- Two of these stand on the cam of a snap-action switch, 26 mm from its shaft. The lever pushes them, and they stop the cam at both ends of its throw.
- Distances run outward from the cam's outer face. The cam is 5 mm of weldable steel, with a 10.1 mm hole for each stud.
- 9.8 to 12.8 mm: interlock parts, which a stud pushes or is trapped by.
- 12.9 to 15.9 mm: fixed plate, with curved slots 13 mm wide whose ends stop the studs.
- 18.4 to 21.4 mm: lever, with slots also 13 mm wide. It needs 0.3 mm of end play.
- Beyond it: a cap 3 mm thick with 8.4 mm holes, held by M8 lock nuts 9.2 mm high.
- Worst load: 150 N on the lever at 194 mm, possibly all on one stud. A spring also throws the studs against the slot ends, over 10,000 operations.
- Indoors; 4,000 a year.

One stud has to be a pusher, a stop and a spacer, so its steps do the work.

- **Body, 12 mm in diameter and 21.7 mm long.** It runs in the 13 mm slots. Its outer shoulder stands 0.3 mm beyond the lever, so the cap can be tightened without gripping the lever.
- **Spigot, 10 x 5 mm.** It fills the cam's hole and ends flush, ready to be welded. If one stud takes everything, it bears 150 x 194 / 26 = 1,120 N. At the lever, 19.9 mm out, that bends the spigot with 1,120 x 19.9 / 98 = 227 MPa, against a yield of 355. The repeated blows on the weld are still to be tested.
- **M8 end, 14 mm long.** Cap and nut take 12.2 mm. The 2.5 mm thread relief lies inside the 3 mm cap, so the nut always finds full thread.

It is turned from S355 bar, because every section is round and the steel welds well. Zinc plating follows the welding.

The part in FreeCAD (millimetres):

```python
"""Lever stud. z = 0 is the outer shoulder, where the cap lies; z runs inward, and the cam's outer face is at z = 21.7."""

import FreeCAD as App
import Part
from FreeCAD import Vector

SHEET, PLATE = 1.5, 3  # thickness of the enclosure; of lever, cap and fixed plate
PLAY = 0.3
HINGE_T = 1.1
WALL = SHEET + HINGE_T  # the enclosure's wall; this and each X below run inward from the side of its cover
LEVER_GAP = 1
LEVER_X = WALL - LEVER_GAP - PLATE
CAP_X = LEVER_X - PLAY - PLATE
CAM_X = 20
CAM_T = 5
STUD_D = 12
STUD_SPIGOT = 10
STUD_THREAD = (8, 14)
STUD_RELIEF = (6.2, 2.5)
STUD_L = CAM_X - CAP_X - PLATE

(m, thread), (neck, relief), long = STUD_THREAD, STUD_RELIEF, STUD_L
tip = Part.makeCone(m / 2 - 1, m / 2, 1, Vector(0, 0, -thread))
stud = tip.multiFuse([
    Part.makeCylinder(m / 2, thread - 1 - relief, Vector(0, 0, 1 - thread)),
    Part.makeCylinder(neck / 2, relief, Vector(0, 0, -relief)),
    Part.makeCylinder(STUD_D / 2, long),
    Part.makeCylinder(STUD_SPIGOT / 2, CAM_T, Vector(0, 0, long)),
]).removeSplitter()

result = stud
Part.show(result)
```
